Inside the turning base of a palletizing robot, a motor beside the axis must drive a hollow input tube at up to about 750 rpm, and this wheel passes the torque on. The motor's pinion has 20 teeth of module 2.5 and 20° pressure angle, runs 170 mm from the tube's axis, gives 70 N m at peak, and its teeth span 3 to 24 mm above the shoulder on which the wheel rests. The tube's seat is Ø132.03, with a key 12 mm wide and 19.9 mm long that stands 2.5 mm proud; a bearing follows 29 mm above the shoulder. It runs in oil, reverses every few seconds for two shifts a day, and 800 are made a year.

The centre distance settles the teeth: 2 × 170 / 2.5 − 20 = 116, a step of 5.8 to 1. I hob them, thin each by 0.12 mm for backlash, and case-harden the wheel, because the drive reverses all day.

A width of 22 mm stays 7 mm clear of the bearing and meshes over 19 mm. The peak tooth force is 70 / 0.025 = 2,800 N. With a form factor of 0.45 the root sees 2,800 / (19 × 2.5 × 0.45) = 131 MPa, which is modest for 16MnCr5.

The bore is ground to Ø132 after hardening, so it presses on with 0.03 mm and runs true. The broached keyway is 2.7 mm deep, 0.2 more than the key needs, and takes the reversing torque if the press fit slips.

I leave the disc solid. It weighs about 9 kg, but seen through the 5.8 step that is only 0.0034 kg m² at the motor, which I accept for a simple blank.

The model, in build123d:

```python
"""A1 centre gear."""

import math
from collections import namedtuple
from functools import cache
from build123d import *

def even_angles(count, first=0.0):
    return [first + k * 360 / count for k in range(count)]


Stage = namedtuple("Stage", "module pinion wheel low width seat bearing seal tube key bearing_name")
STAGES = {
    "A1": Stage(2.5, 20, 116, 123, 22, 132, (130, 165, 18), (115, 150, 12), (108, 115), 12, "6826"),
    "A6": Stage(2, 20, 92, 86, 14, 77, (75, 95, 10), (65, 85, 8), (60, 65), 8, "6815"),
}


def polar(r, angle):
    return r * math.cos(math.radians(angle)), r * math.sin(math.radians(angle))


def level(z):
    return Plane.XY.offset(z)


def belt(circles):
    """The face inside a belt laid anticlockwise round circles (u, v, r); r < 0 is a hollow, r = 0 or none a sharp corner."""
    circles = [(Vector(c[0], c[1]), c[2] if len(c) > 2 else 0) for c in circles]
    pairs = list(zip(circles, circles[1:] + circles[:1]))
    normals = [math.degrees(math.atan2((b - a).Y, (b - a).X) - math.acos((ra - rb) / (b - a).length)) for (a, ra), (b, rb) in pairs]
    edges = []
    for k, ((a, ra), (b, rb)) in enumerate(pairs):
        came, goes = normals[k - 1], normals[k]
        if ra:
            sweep = (goes - came) % 360 - (360 if ra < 0 else 0)
            edges.append(Edge.make_three_point_arc(*(a + Vector(polar(ra, came + sweep * t)) for t in (0, 0.5, 1))))
        edges.append(Edge.make_line(a + Vector(polar(ra, goes)), b + Vector(polar(rb, goes))))
    return Face(Wire(edges))


def corners(points):
    """The face of a polygon whose corners (u, v, r) are rounded."""
    flat = [Vector(p[0], p[1]) for p in points]
    if sum(a.cross(b).Z for a, b in zip(flat, flat[1:] + flat[:1])) < 0:
        return corners(points[::-1])
    circles = []
    for k, p in enumerate(points):
        r = p[2] if len(p) > 2 else 0
        back, on = (flat[k - 1] - flat[k]).normalized(), (flat[(k + 1) % len(flat)] - flat[k]).normalized()
        centre = flat[k] + (back + on) * (r / abs(back.cross(on).Z)) if r else flat[k]
        circles.append((centre.X, centre.Y, math.copysign(r, on.cross(back).Z)))
    return belt(circles)


def oblong(u0, u1, v0, v1, r=0):
    return corners([(u0, v0, r), (u1, v0, r), (u1, v1, r), (u0, v1, r)])


def upright(face, z0, z1):
    return Solid.extrude(level(z0) * face, (0, 0, z1 - z0))


def spun(profile, at=Plane.XY):
    """A profile of (r, z) or (r, z, corner radius) as a solid round the normal of at."""
    return at * Solid.revolve(Plane.XZ * corners(profile), 360, Axis.Z)


BACKLASH = 0.12


@cache
def gear_face(module, teeth):
    """Involute teeth of 20 degrees with rounded roots; one tooth lies on +X."""
    pitch, pressure = module * teeth / 2, math.radians(20)
    base, tip, root = pitch * math.cos(pressure), pitch + module, pitch - 1.25 * module
    start = max(base, root + 0.4 * module)

    def flank(r):
        angle = math.acos(base / r)
        return math.degrees((math.pi * module / 2 - BACKLASH) / (2 * pitch) + math.tan(pressure) - pressure - math.tan(angle) + angle)
    blend = min(math.degrees(0.3 * module / root), 0.7 * (180 / teeth - flank(start)))
    half = [(root, flank(start) + blend), (root + 0.15 * module, flank(start) + 0.25 * blend), *((r, flank(r)) for r in (start + (tip - start) * t for t in (0, 0.5, 1)))]
    edges = []
    for a in even_angles(teeth):
        rise, fall = ([Vector(polar(r, a + way * b)) for r, b in half] for way in (-1, 1))
        edges += [Edge.make_spline(rise), Edge.make_line(rise[-1], fall[-1]), Edge.make_spline(fall[::-1]), Edge.make_line(fall[0], polar(root, a + 360 / teeth - half[0][1]))]
    return Face(Wire(edges))


KEYWAY_DEPTH = 2.7


def centre_gear_profile(axis):
    s = STAGES[axis]
    bore, tip = s.seat / 2, s.module * (s.wheel + 2) / 2
    return [(bore + 0.5, 0), (tip, 0), (tip, s.width), (bore + 0.5, s.width), (bore, s.width - 0.5), (bore, 0.5)]


axis = "A1"

s = STAGES[axis]
with BuildPart() as wheel:
    extrude(gear_face(s.module, s.wheel), amount=s.width)
    add(spun([(0, 0), *centre_gear_profile(axis)[:1], *centre_gear_profile(axis)[:2:-1], (0, s.width)]), mode=Mode.SUBTRACT)
    add(upright(oblong(0, s.seat / 2 + KEYWAY_DEPTH, -s.key / 2, s.key / 2), -1, s.width + 1), mode=Mode.SUBTRACT)

result = wheel.part
```
